The top of our outdoor meter box needs a roof that sheds rain and carries the service conduit's hub. Datum: the box's outer back, centre line and top edge; mm.

The box is 184 wide and 104 deep. The meter cover's sides slide up outside the box walls and need a 2.5 gap there; its top edge tucks in ahead of the box's front edge and needs 7.5 of depth. The roof joins the box by 3 mm fixings 8 below the top edge: on the back at x 0 and ±66, on each side at depth 65.

The hub sits on top, centred at depth 52. It needs a 62.7 opening and four M5 screws from above, at x ±30 and 37 in front of and behind its centre. The wall pocket is 215 wide and 130 deep. We build 20,000 a year.

Rain has to run off outside the box, so the cap laps over all four sides. It is 1.5 mm 5052 aluminium, blanked and formed in one die and then flanged on the brake.

The side skirts stand 2.5 mm off the box to let the cover in, which makes the cap 192 mm wide. At the two side rivets, dimples 2.5 mm deep bridge that gap, so a rivet can't pull the skirt in and pinch the cover. The rear flange lies flat on the back.

Skirts are 19 mm high and reach 16 mm below the box's top edge. The front lip is 16 mm high, with its inner face 7.5 mm ahead of the box. Below the bends, ears on the flanges close the corners to gaps of 0.4 mm without welding.

The sheet is too thin for M5 threads, so the hub's screw places are 7.52 mm holes for clinch nuts.

CAD program (CadQuery, mm):

```python
"""Cap. The origin lies on the box's outer back and centre line, at the cap's top face, 3 above the box's top edge; -y is toward the front."""

import cadquery as cq

WIDTH = 184
SHEET = 1.5  # also the inside radius of its bends
BEND = 2 * SHEET
TRADE = {"1/2": 22.2, "3/4": 28.2, "1": 34.9, "1-1/4": 44, "1-1/2": 50.4, "2": 62.7}  # NEMA 250 conduit openings
RIVET_HOLE = 3.3
CLINCH = {4: (5.94, 7.8, 3), 5: (7.52, 9.4, 3.8)}
CORNER = 1.5
CAP_GAP = 2.5  # takes the sides of the meter cover
CAP_HALF, CAP_DEPTH, CAP_LIP, CAP_SKIRT = WIDTH / 2 + CAP_GAP + SHEET, 113, 16, 19
CAP_RIVET_XS, CAP_RIVET_DEPTH, CAP_RIVET_DROP, DIMPLE_D = (-66, 0, 66), 65, 11, 7
HUB_DEPTH = 52
HUB_SCREWS = [(x, y) for x in (-30, 30) for y in (-37, 37)]
PLAY = 0.2
SIDES = (-1, 1)


def emboss(body, side, d, h, hole):
    """A dimple pressed inward from a side of the cap, with a hole in its middle."""
    x, y, z = side * (CAP_HALF - SHEET), -CAP_RIVET_DEPTH, -CAP_RIVET_DROP
    inward = cq.Vector(-side, 0, 0)
    boss = cq.Solid.makeCone(d / 2 + h, d / 2, h, cq.Vector(x, y, z), inward)
    hollow = cq.Solid.makeCone(d / 2 + h, d / 2, h, cq.Vector(x + side * SHEET, y, z), inward)
    drill = cq.Workplane("YZ", origin=(x, y, z)).circle(hole / 2).extrude(h, both=True)
    return body.union(cq.Workplane(obj=boss)).cut(cq.Workplane(obj=hollow)).cut(drill)


def flange(length, height, ears=0):
    """A wall on the x axis, bent up from a plate that lies toward -y; ears close the corners."""
    bend = (
        cq.Workplane("YZ")
        .moveTo(-2 * BEND, 0)
        .lineTo(-BEND, 0)
        .tangentArcPoint((0, BEND), relative=False)
        .lineTo(0, 2 * BEND)
        .lineTo(-SHEET, 2 * BEND)
        .lineTo(-SHEET, BEND)
        .tangentArcPoint((-BEND, SHEET), relative=False)
        .lineTo(-2 * BEND, SHEET)
        .close()
        .extrude(length / 2, both=True)
    )
    bottom = BEND + SHEET / 2
    face = (
        cq.Workplane("XZ", origin=(0, 0, (height + bottom) / 2))
        .rect(length + 2 * ears, height - bottom)
        .extrude(SHEET)
        .edges("|Y and >Z")
        .fillet(CORNER)
    )
    return bend.union(face)


width, length, middle = 2 * (CAP_HALF - BEND), CAP_DEPTH + SHEET - 2 * BEND, (SHEET - CAP_DEPTH) / 2

cap = cq.Workplane("XY", origin=(0, middle, 0)).rect(width, length).extrude(-SHEET)
cap = cap.union(
    flange(width, CAP_SKIRT, ears=BEND).rotate((0, 0, 0), (0, 1, 0), 180).translate((0, SHEET, 0))
)
cap = cap.union(
    flange(width, CAP_LIP, ears=BEND).rotate((0, 0, 0), (1, 0, 0), 180).translate((0, -CAP_DEPTH, 0))
)
for s in SIDES:
    cap = cap.union(
        flange(length, CAP_SKIRT, ears=SHEET - 2 * PLAY)
        .rotate((0, 0, 0), (1, 0, 0), 180)
        .rotate((0, 0, 0), (0, 0, 1), s * 90)
        .translate((s * CAP_HALF, middle, 0))
    )

# conduit hub and its clinch nuts
hub = cq.Workplane("XY", origin=(0, -HUB_DEPTH, 0))
cap = cap.cut(hub.circle(TRADE["2"] / 2).extrude(-SHEET))
cap = cap.cut(hub.pushPoints(HUB_SCREWS).circle(CLINCH[5][0] / 2).extrude(-SHEET))

# rivets, through dimples at the sides
for s in SIDES:
    cap = emboss(cap, s, DIMPLE_D, CAP_GAP, RIVET_HOLE)
cap = cap.cut(
    cq.Workplane("XZ", origin=(0, SHEET, -CAP_RIVET_DROP))
    .pushPoints([(x, 0) for x in CAP_RIVET_XS])
    .circle(RIVET_HOLE / 2)
    .extrude(2 * SHEET)
)

result = cap
```
